Job: hold a small screw motor on the end of the channel in which a cable-stripping blade slides.

What it meets, from the screw's axis:
- The channel's two side walls end in one plane and have M4 threads 15 mm to each side, 7 mm deep.
- Motor: 22 mm diameter, 10 mm boss, four M2.5 threads on a 17 mm circle at 45 degrees.
- When drawn back, the blade's nut, with a 12 mm flange, stops against the channel side of this part.
- Screw force 200 N, 400 N at peak, either way.

It rotates with the tool round an overhead line, so it should be small and light. One per machine, 50 machines a year.

The nut stops on this plate, so no screw head may stand out on that side. The M2.5 heads sit in counterbores 3 mm deep, and that leads to a plate 6 mm thick.

Its worst load is 400 N in the middle of a 30 mm span: 400 × 30 / 4 = 3 N m. Beside the 10 mm bore 12 mm of width remains, which gives 3,000 / 72 = 42 MPa. 6061-T6 carries that easily and is light on a rotating tool.

The plate is 22 mm high, like the motor, and 40 mm wide. The two M4 screws go in from the motor side, where their 7 mm heads pass the motor with 0.5 mm to spare, so motor and plate come off as one unit.

It is milled from a sawn block, bore and counterbores included, and anodised.

CAD program (build123d, mm):

```python
"""Blade motor plate."""

from collections import namedtuple
from math import cos, radians, sin
from build123d import *

CLEAR = {2.5: 2.9, 3: 3.4, 4: 4.5, 5: 5.5, 6: 6.6}  # ISO 273 medium
CAP_HEAD = {2.5: 4.5, 3: 5.5, 4: 7, 5: 8.5, 6: 10}  # ISO 4762
LEAD_IN_SIZE = 0.5
Motor = namedtuple("Motor", "d length boss pcd screw shaft")
MOTOR_22 = Motor(22, 58, 10, 17, 2.5, 6)
CHANNEL_Y = -25
CHANNEL_W = 22
CHANNEL_WALL = 8


def polar(r, angle, x=0, y=0):
    return x + r * cos(radians(angle)), y + r * sin(radians(angle))


def circle(pcd, angles=(45, 135, 225, 315), x=0, y=0):
    return [polar(pcd / 2, angle, x, y) for angle in angles]


def on(z, points):
    return [Pos(x, y, z) for x, y in points]


def under(z, points):
    return [Pos(x, y, z) * Rot(180, 0, 0) for x, y in points]


UP = (0, 0, 1)
BELOW = (Align.CENTER, Align.CENTER, Align.MAX)


def outline(corners, radius=0):
    """A polygon with round corners; a corner may bring its own radius."""
    with BuildSketch() as sketch:
        Polygon(*[corner[:2] for corner in corners], align=None)
        for x, y, *own in corners:
            if r := own[0] if own else radius:
                fillet(sketch.vertices().sort_by_distance((x, y, 0))[0], r)
    return sketch.sketch


def box(x0, y0, x1, y1):
    return [(x0, y0), (x1, y0), (x1, y1), (x0, y1)]


def slab(corners, thickness, radius=0, z=0, mode=Mode.ADD):
    extrude(Pos(0, 0, z) * outline(corners, radius), thickness, dir=UP, mode=mode)


def drill(seats, d, depth):
    with Locations(*seats):
        Cylinder(d / 2, depth, align=BELOW, mode=Mode.SUBTRACT)


def lead_in(seats, d, size=LEAD_IN_SIZE):
    with Locations(*seats):
        Cone(d / 2, d / 2 + size, size, align=BELOW, mode=Mode.SUBTRACT)


def seat(seats, d, depth):
    """A reamed or bored hole with its lead-in."""
    drill(seats, d, depth)
    lead_in(seats, d)


def cleared(seats, size, depth, counterbore=0):
    drill(seats, CLEAR[size], depth)
    if counterbore:
        drill(seats, CAP_HEAD[size] + 0.5, counterbore)


CHANNEL_LOW, CHANNEL_HIGH = CHANNEL_Y - CHANNEL_W / 2, CHANNEL_Y + CHANNEL_W / 2
WALLS_Y = (CHANNEL_LOW - CHANNEL_WALL / 2, CHANNEL_HIGH + CHANNEL_WALL / 2)
BLADE_PLATE_T = 6

half = CHANNEL_W / 2 + CHANNEL_WALL + 1
with BuildPart() as plate:
    slab(box(-half, -MOTOR_22.d / 2, half, MOTOR_22.d / 2), BLADE_PLATE_T, 2)
    seat(under(0, [(0, 0)]), MOTOR_22.boss, BLADE_PLATE_T)
    cleared(on(BLADE_PLATE_T, circle(MOTOR_22.pcd)), 2.5, BLADE_PLATE_T, counterbore=3)
    cleared(on(BLADE_PLATE_T, [(y - CHANNEL_Y, 0) for y in WALLS_Y]), 4, BLADE_PLATE_T)

result = plate.part
```
